A hollow robot arm has a round opening at its elbow, through which a fitter reaches the joint's screws and the cable harness. The opening needs a removable closure that keeps out weld dust and hose spray. The bore is 118 mm, with a 30° lead-in 1 mm deep, in a flat machined face 154 mm across. Six M5 threads, 10 mm deep, lie on a 134 mm circle, the first on the arm's cross axis. The harness begins 25 mm behind the face. No load acts but the seal's own and the arm's motion. 40 arms are built a year.

A flat gasket would make the sealing depend on screw tension. I put the seal on a spigot in the bore instead, and let the flange bear metal to metal on the face.

The spigot is 117.9 mm across and 6.5 mm long, far short of the harness. Its groove is 3 mm wide with a 115 mm floor, leaving 1.5 mm for a 2 mm O-ring cord: a quarter of squeeze, with the groove 70% full. The bore's lead-in closes the ring gently as the cap goes in.

The flange is 148 mm across and 4 mm thick, with six 5.5 mm holes on the 134 mm circle. Behind it the spigot is hollowed to 106 mm, which saves weight at the elbow and still leaves 4.5 mm under the groove.

All of this is round, so the cap is turned from 6061-T6 in two chuckings, drilled in a jig and painted on the outside. The spigot and the flange's seat are masked, as a coat of 0.05 mm would take up all the spigot's play.

The model, in CadQuery:

```python
"""Elbow cap."""

import cadquery as cq

WIDE_PLAY = 0.1  # clearance of pilots over 100 across, taken off the shaft
LEAD = 0.5  # lead-in chamfer
SCREW_CLEAR = 5.5  # M5
CAP_T, CAP_SPIGOT = 4, 6.5
CAP_GROOVE_Z, CAP_GROOVE_W, CAP_GROOVE_DEEP = -5, 3, 1.5

d = 148
bore = 118

cap_r = d / 2
spigot_r = (bore - WIDE_PLAY) / 2
inside_r = (bore - 12) / 2

# Flange and hollow spigot, with a lead-in on every edge that stands out
blank = (
    cq.Workplane("XZ")
    .polyline([
        (0, 0),
        (inside_r, 0),
        (inside_r, -CAP_SPIGOT + LEAD),
        (inside_r + LEAD, -CAP_SPIGOT),
        (spigot_r - LEAD, -CAP_SPIGOT),
        (spigot_r, -CAP_SPIGOT + LEAD),
        (spigot_r, 0),
        (cap_r - LEAD, 0),
        (cap_r, LEAD),
        (cap_r, CAP_T - LEAD),
        (cap_r - LEAD, CAP_T),
        (0, CAP_T),
    ])
    .close()
    .revolve(360, (0, 0), (0, 1))
)

# O-ring groove
groove = (
    cq.Workplane("XY", origin=(0, 0, CAP_GROOVE_Z))
    .circle(d / 2)
    .circle(bore / 2 - CAP_GROOVE_DEEP)
    .extrude(CAP_GROOVE_W)
)

# Cap screws
result = (
    blank.cut(groove)
    .faces(">Z")
    .workplane(origin=(0, 0, CAP_T))
    .polarArray((bore + 16) / 2, 0, 360, 6)
    .hole(SCREW_CLEAR)
)
```
